This is the last gear of a micro servo, and its shaft end is what the user sees. Heights in mm from its underside.

- Driven by a 9-tooth pinion, module 0.35, 20 degrees, shifted out 0.3 module, tip radius 2.03, centres 6.125, up to 4.4.
- Below: a gear of radius 1.84 ends at 0 and needs 0.15 end play.
- Potentiometer shaft: 1.36, flat 0.35 from its axis, end at 2.35. At mid-travel the flat faces 90 degrees clockwise from the pinion, seen from above. It must follow without play.
- Cover: room of radius 4.96; arch above the teeth at 4.55; bearing bore 4.96 from 5.5 to 6.8.
- Stops: two ribs in the cover, from 4.55 to 5.5, inner radius 2.8, 24 degrees wide, centred 122 degrees to each side of the point opposite the pinion. Travel ends at 95 degrees each way.
- Horn: standard spline, 20 teeth, 4.9 over 4.5, from 6.8 to 9.6, with a 2 mm self-tapping centre screw whose point comes down to 4.0. The horn's hub rests on the cover at 6.8, and the screw draws this gear up until its end meets the horn at 9.6.
- 0.127 N m at stall; 10 N pressed down on the horn, 9.6 off the axis. 20,000 a year.

Teeth, stop, journal and spline share one axis, so they are one acetal moulding. The centres give 26 teeth, 9.52 mm across, and the face is 4.4 mm for a tooth load of 127 / 4.55 = 28 N, before friction.

Only about 210° of the teeth ever mesh. The stop lug stands on the unused side: 30° wide and 0.95 high, so its flanks meet the ribs at 95°. It overlaps them by 0.8 mm over 2.0 mm of radius, which gives 21 MPa at stall.

The journal is 4.9 mm in the 4.96 bore. The spline carries on upward, 0.02 under size so that horns slide on.

From below, a ring between radii 1.8 and 3.0 is cored out up to 2.4 mm, which evens the walls. The hub is set back 0.15 for the lower gear's end play. The potentiometer's socket has a flat with two small ribs that crush by 0.04 mm and take out the play.

The screw's 1.6 mm pilot ends 0.8 above that socket. The gate lies in a dimple under the lug.

The part in build123d (millimetres):

```python
"""Output gear."""

import math
from build123d import *

WALL = 1.0
LEAD_IN = 0.3
EAR_Z = 16.3
THRUST_Z = 27.7
SLIP = 0.05
DECK_Z = EAR_Z - 1.1  # underside of the gear deck
STAGES = [(10, 45, 0.2), (11, 38, 0.25), (12, 37, 0.25), (9, 26, 0.35)]
TOOTH_FORMS = [(0.5, 0.9, 1.1), (0.25, 1.05, 0.9), (0.3, 1.05, 0.9), (0.3, 1.0, 0.9)]
BACKLASH = [0.04, 0.03, 0.03, 0.02]  # off each wheel's teeth
PRESSURE, ROOT_GAP = 20, 0.2  # the gap under the mate's tips is in modules
CENTRES = [m * (small + large) / 2 for small, large, m in STAGES]
POT_SHAFT_D = 1.36
POT_FLAT = 0.35
END_PLAY = 0.15
FIRST_T, SECOND_T, THIRD_T, OUTPUT_T, WHEEL_GAP = 0.8, 0.9, 2.2, 4.4, 0.2  # the wheels' face widths, and the gap under each
FIRST_Z = DECK_Z + WALL + WHEEL_GAP
SECOND_Z = FIRST_Z + FIRST_T + WHEEL_GAP
THIRD_Z = SECOND_Z + SECOND_T + WHEEL_GAP
OUTPUT_Z = THIRD_Z + THIRD_T + WHEEL_GAP
DIMPLE_D, DIMPLE_H = 1.4, 0.2  # each gate lies sunk in a wheel's underside
OUTPUT_GATE = (0, -3.9)
LUG_ANGLE = 30
LUG_H = 0.95
HUB_R, RIM_R, OUTPUT_WEB, HUB_RELIEF = 1.8, 3.0, 2.0, END_PLAY  # the output gear is cored from below, and its hub leaves the second gear its end play
FLAT_L, FLAT_RIB_R, FLAT_CRUSH = 2.3, 0.12, 0.04  # the potentiometer shaft's flat in the output gear, and two ribs that take up its play
SOCKET_FLOOR = 0.8  # it stands on the shaft's end until the centre screw draws the gear up into the horn
SPLINE_D, SPLINE_ROOT, SPLINE_TEETH, SPLINE_TOP = 4.9, 4.5, 20, 30.5
UP = (Align.CENTER, Align.CENTER, Align.MIN)


def level(z):
    return Plane.XY.offset(z)


def polar(radius, angle):
    return radius * math.cos(math.radians(angle)), radius * math.sin(math.radians(angle))


def sector(z, radii, middle, angle):
    inner, outer = radii
    with BuildSketch(level(z)) as sketch:
        with BuildLine():
            ends = (middle - angle / 2, middle + angle / 2)
            for radius in radii:
                ThreePointArc(polar(radius, ends[0]), polar(radius, middle), polar(radius, ends[1]))
            for end in ends:
                Line(polar(inner, end), polar(outer, end))
        make_face()
    return sketch.sketch


def tips(stage):
    """Tip radii of a stage's pinion and wheel."""
    (small, large, module), (shift, pinion_addendum, wheel_addendum) = STAGES[stage], TOOTH_FORMS[stage]
    return module * (small / 2 + shift + pinion_addendum), module * (large / 2 - shift + wheel_addendum)


def teeth(z, stage, member, shift, thinning):
    """The outline of a stage's pinion (member 0) or wheel (1), with one tooth on +x: involute as deep as its mate touches, and a round root below."""
    alpha, module, centres = math.radians(PRESSURE), STAGES[stage][2], CENTRES[stage]
    count, tip, mate_tip = STAGES[stage][member], tips(stage)[member], tips(stage)[1 - member]
    pitch, step = module * count / 2, 360 / count
    base, mate_base = pitch * math.cos(alpha), (centres - pitch) * math.cos(alpha)
    start = math.hypot(base, centres * math.sin(alpha) - math.sqrt(mate_tip**2 - mate_base**2))
    root = centres - mate_tip - ROOT_GAP * module
    thickness = module * (math.pi / 2 + 2 * shift * math.tan(alpha)) - thinning

    def half(radius):
        roll = math.acos(base / radius)
        return math.degrees(thickness / (2 * pitch) + math.tan(alpha) - alpha - math.tan(roll) + roll)

    radii = [start + (tip - start) * f for f in (0, 0.05, 0.15, 0.4, 0.7, 1)]
    slope = half(start) - math.degrees(math.acos(base / start))
    with BuildLine() as tooth:
        for side in (-1, 1):
            foot, flank, gap = Vector(polar(start, side * half(start))), Vector(polar(1, side * slope)), Vector(polar(1, side * step / 2))
            Spline(*[polar(r, side * half(r)) for r in radii])
            Bezier(foot, foot - flank * (foot.dot(gap) - root) / flank.dot(gap), gap * root)
        ThreePointArc(polar(tip, -half(tip)), polar(tip, 0), polar(tip, half(tip)))
    with BuildSketch(level(z)) as outline:
        add(Face(Wire([edge.rotate(Axis.Z, k * step) for k in range(count) for edge in tooth.edges()])))
    return outline.sketch


def wheel(stage, z):
    return teeth(z, stage, 1, -TOOTH_FORMS[stage][0], BACKLASH[stage])


def end_chamfer(radius, z, size):
    """The section that is turned off the upper ends of teeth with that tip radius."""
    with BuildSketch(Plane.XZ) as section:
        Polygon((radius - 2 * size, z + size), (radius + size, z - 2 * size), (radius + size, z + size), align=None)
    return section.sketch


def serration(z, tip, root, count):
    corners = [(root, -0.4), (tip, -0.1), (tip, 0.1), (root, 0.4)]
    with BuildSketch(level(z)) as outline:
        Polygon(*[polar(d / 2, (k + f) * 360 / count) for k in range(count) for d, f in corners], align=None)
    return outline.sketch


def servo_spline(z, more):
    """The 9 g servo's output spline: 20 teeth on 4.9."""
    return serration(z, SPLINE_D + more, SPLINE_ROOT + more, SPLINE_TEETH)


def flatted(z, diameter, flat, angle=0):
    """A round with one flat, that far from its axis."""
    with BuildSketch(level(z)) as outline:
        Circle(diameter / 2)
        with Locations(Location(polar(flat + diameter / 2, angle), angle)):
            Rectangle(diameter, diameter, mode=Mode.SUBTRACT)
    return outline.sketch


spline, top, mouth = THRUST_Z - OUTPUT_Z, SPLINE_TOP - OUTPUT_Z, POT_SHAFT_D / 2 + LEAD_IN
with BuildPart() as gear:
    extrude(wheel(3, 0), amount=OUTPUT_T)
    extrude(sector(0, (HUB_R, tips(3)[1] + SLIP), -90, LUG_ANGLE), amount=OUTPUT_T + LUG_H)  # stop lug, where the teeth never mesh
    Cylinder(SPLINE_D / 2, spline, align=UP)  # journal
    extrude(servo_spline(spline, -0.02), amount=top - spline)
    revolve(end_chamfer(SPLINE_D / 2, top, LEAD_IN), axis=Axis.Z, mode=Mode.SUBTRACT)
    with BuildSketch():  # cored from below, between hub and rim
        Circle(RIM_R)
        Circle(HUB_R, mode=Mode.SUBTRACT)
    extrude(amount=OUTPUT_T - OUTPUT_WEB, taper=1, mode=Mode.SUBTRACT)
    Cylinder((HUB_R + RIM_R) / 2, HUB_RELIEF, align=UP, mode=Mode.SUBTRACT)
    extrude(flatted(HUB_RELIEF, POT_SHAFT_D + 0.02, POT_FLAT + FLAT_CRUSH), amount=FLAT_L, mode=Mode.SUBTRACT)
    with Locations(*[(POT_FLAT - FLAT_CRUSH + FLAT_RIB_R, s * POT_SHAFT_D / 4, HUB_RELIEF) for s in (-1, 1)]):
        Cylinder(FLAT_RIB_R, FLAT_L, align=UP)
    with Locations((0, 0, HUB_RELIEF)):  # the lead-in ramps the flat and its ribs too
        Cone(mouth, POT_FLAT / 2, mouth - POT_FLAT / 2, align=UP, mode=Mode.SUBTRACT)
    with Locations((0, 0, top)):
        CounterSinkHole(0.8, 0.8 + LEAD_IN, top - HUB_RELIEF - FLAT_L - SOCKET_FLOOR, 90)  # pilot of the centre screw
    with Locations(OUTPUT_GATE):
        Cone(DIMPLE_D / 2, DIMPLE_D / 2 - DIMPLE_H, DIMPLE_H, align=UP, mode=Mode.SUBTRACT)

result = gear.part
```
